Both lifts of our bench-top bead processor run on two upright 10 mm guide shafts, 80 mm apart and pressed into the chassis. I need the piece that ties their upper ends together.

Datum is midway between the shafts, x across, y to the back. Two uprights, 8 mm thick, stand at x = -76 and 70 and end 8 mm below the shafts' tops. Each has M4 threads in its end at y = ±9. Two lead screws end in 6 mm journals at x = ±21.5, steadied by bronze bushes 10 mm outside and 8 mm long.

The upper carriage's bushes slide on the shafts and strike the piece from below, with 140 N in all if the motor stalls. A stall at the plate, 106 mm in front of the shafts, also pushes their tops forward or back; they stand 288 mm above the chassis. A wall lies 19 mm in front of the datum, and the roof is 12 mm above the uprights. 400 a year.

The beam has to hold two shafts and two screws parallel, so their positions matter more than its strength. I mill it from 6061-T6, with the four upright bores made in one set-up, and anodise it.

It is a flat bar of 156 x 32 x 8 mm. The thickness equals the bushes' length and brings the top level with the shafts. The shaft bores are 10.02 mm, so the beam slips on. The screw holes over the uprights are 4.5 mm, which lets the beam settle on the shafts before it is tightened. An M4 set screw from the back then takes up the play at each shaft. The bronze bushes are pressed into 9.98 mm.

If one bush alone takes a stall at the top stop, it puts about 105 N x 36 mm = 3.8 N m into the bar. At a shaft bore, where 22 mm of width is left, that is about 17 MPa. A stall at the plate pushes the beam with 140 x 106 / 288 = 52 N, which the uprights take.

The part in OpenSCAD (millimetres):

```openscad
// Cross beam.

$fn = 96;

ROD_X = 40;
SCREW_X = 21.5;
UPRIGHT = [8, 32];
UPRIGHTS_X = [-76, 70];
UPRIGHT_SCREW = 9;
BEAM_T = 8;
CLEAR_4 = 4.5;  // clearance hole
SIDES = [1, -1];

ROD_D = 10.02;
SCREW_D = 9.98;
CLAMP_D = 4;
CORNER_R = 2;
eps = 0.01;

// A hole through the beam's thickness.
module bore(x, y, d) {
    translate([x, y, -eps])
        cylinder(d = d, h = BEAM_T + 2 * eps);
}

module beam() {
    length = UPRIGHTS_X[1] - UPRIGHTS_X[0] + UPRIGHT[0] + 2;
    translate([(UPRIGHTS_X[0] + UPRIGHTS_X[1]) / 2, 0, 0])
        linear_extrude(BEAM_T)
            offset(r = CORNER_R)
                square([length - 2 * CORNER_R, UPRIGHT[1] - 2 * CORNER_R], center = true);
}

difference() {
    beam();

    for (s = SIDES) {
        bore(s * ROD_X, 0, ROD_D);
        bore(s * SCREW_X, 0, SCREW_D);
        for (x = UPRIGHTS_X)
            bore(x, s * UPRIGHT_SCREW, CLEAR_4);

        // From the back face into the rod's hole
        translate([s * ROD_X, UPRIGHT[1] / 2 + eps, BEAM_T / 2])
            rotate([90, 0, 0])
                cylinder(d = CLAMP_D, h = UPRIGHT[1] / 2 + eps);
    }
}
```
